Between the two planetary stages of a wheel gear, this part gathers the torque of three planets and hands it to the next sun. The planets' pins have 15 mm feet on a 67.5 mm circle. Each pin pushes sideways with 1.1 kN at peak, 8 mm above the part's face. The next sun has 18 teeth of module 1.25, turned down to 23.5 mm where it enters the part, and takes 108 N m. The first sun ends on a thrust washer, 26 by 1 mm, at the centre of the planets' side. There are 10.8 mm between the planets' washers and the next turning piece, and 110 mm inside the ring's teeth. Semi-fluid grease must reach both stages. Production is 160 a year, four for each robot.

A plain disc does it, 100 mm across and 10 mm thick, which leaves 0.8 mm of end room and 5 mm to the ring's teeth. It is turned from 42CrMo4 as sold at 30 HRC, so nothing warps after the pin holes are reamed.

The thickness matters for the pins, which are held at one end only. Their 1.1 kN, 8 mm out, makes about 65 MPa at the mouth of a hole 15 mm across and 10 mm deep, which a press fit in this steel bears.

The next sun is driven by its own teeth, through a matching broached bore. That needs no key and no weld. With 108 N m on 18 teeth the flanks bear about 35 MPa. A seat 26.3 mm across and 0.7 mm deep centres the thrust washer. Three 20 mm holes between the pins let grease pass from one stage to the other.

The part in CadQuery (millimetres):

```python
"""Planet carrier."""

import math
import cadquery as cq

HUB_MODULE = 1.25
SUN_TEETH = 18
PLANET_TEETH = 36
PLANET_R = HUB_MODULE * (SUN_TEETH + PLANET_TEETH) / 2
PIN_FOOT = 15
SPIDER_T = 10
THRUST_DISC = (12, 26, 1)
DISC_SEAT = 0.7


def tooth_flank(module, teeth, backlash, tip=1.0, root=1.25, steps=2):
    """Radius and half angle of a 20 degree involute tooth, from its root to its tip."""
    pitch_r = module * teeth / 2
    pressure = math.radians(20)
    base_r, root_r, tip_r = pitch_r * math.cos(pressure), pitch_r - root * module, pitch_r + tip * module

    def involute(a):
        return math.tan(a) - a

    def half(r):
        return math.degrees(math.pi / teeth / 2 - backlash / pitch_r / 2 + involute(pressure) - involute(math.acos(min(base_r / r, 1))))

    start = max(base_r, root_r)
    radii = [root_r] * (base_r > root_r) + [start + (tip_r - start) * k / steps for k in range(steps + 1)]
    return [(r, half(r)) for r in radii]


def spot(r, angle):
    return (r * math.cos(math.radians(angle)), r * math.sin(math.radians(angle)))


def gear_sketch(module, teeth, backlash, **form):
    """Involute teeth, the first of them on +x."""
    flank, pitch = tooth_flank(module, teeth, backlash, **form), 360 / teeth
    (root_r, root_half), tip_r = flank[0], flank[-1][0]
    sketch = cq.Workplane("XY").moveTo(*spot(root_r, -root_half))
    for middle in (k * pitch for k in range(teeth)):
        rise, fall = ([spot(r, middle + side * a) for r, a in flank] for side in (-1, 1))
        if len(flank) > 3:
            sketch = sketch.lineTo(*rise[1])
        sketch = (
            sketch.threePointArc(rise[-2], rise[-1])
            .threePointArc(spot(tip_r, middle), fall[-1])
            .threePointArc(fall[-2], fall[-3])
        )
        if len(flank) > 3:
            sketch = sketch.lineTo(*fall[0])
        sketch = sketch.threePointArc(spot(root_r, middle + pitch / 2), spot(root_r, middle + pitch - root_half))
    return sketch.close()


SPLINE = dict(module=HUB_MODULE, teeth=SUN_TEETH, backlash=0, tip=0.5, root=1.0)  # the planet carrier drives the sun by its teeth
SPLINE_BORE, DISC_SEAT_D = HUB_MODULE * (SUN_TEETH - 2), THRUST_DISC[1] + 0.3

carrier = (
    cq.Workplane("XY")
    .circle(100 / 2)
    .circle(SPLINE_BORE / 2)
    .extrude(SPIDER_T)
    .faces("<Z")
    .edges()
    .chamfer(0.5)
    .faces(">Z")
    .edges(cq.selectors.RadiusNthSelector(-1))
    .chamfer(0.5)
    .faces(">Z")
    .workplane(origin=(0, 0, SPIDER_T))
    .circle(DISC_SEAT_D / 2)
    .cutBlind(-DISC_SEAT)
    .cut(gear_sketch(**SPLINE).extrude(SPIDER_T))
)

result = (
    carrier.faces(">Z")
    .workplane(origin=(0, 0, SPIDER_T))
    .polarArray(PLANET_R, 0, 360, 3)
    .cskHole(PIN_FOOT, PIN_FOOT + 0.4, 90)
    .faces(">Z")
    .workplane(origin=(0, 0, SPIDER_T))
    .polarArray(PLANET_R, 60, 360, 3)
    .hole(20)  # the grease passes between the pins
)
```
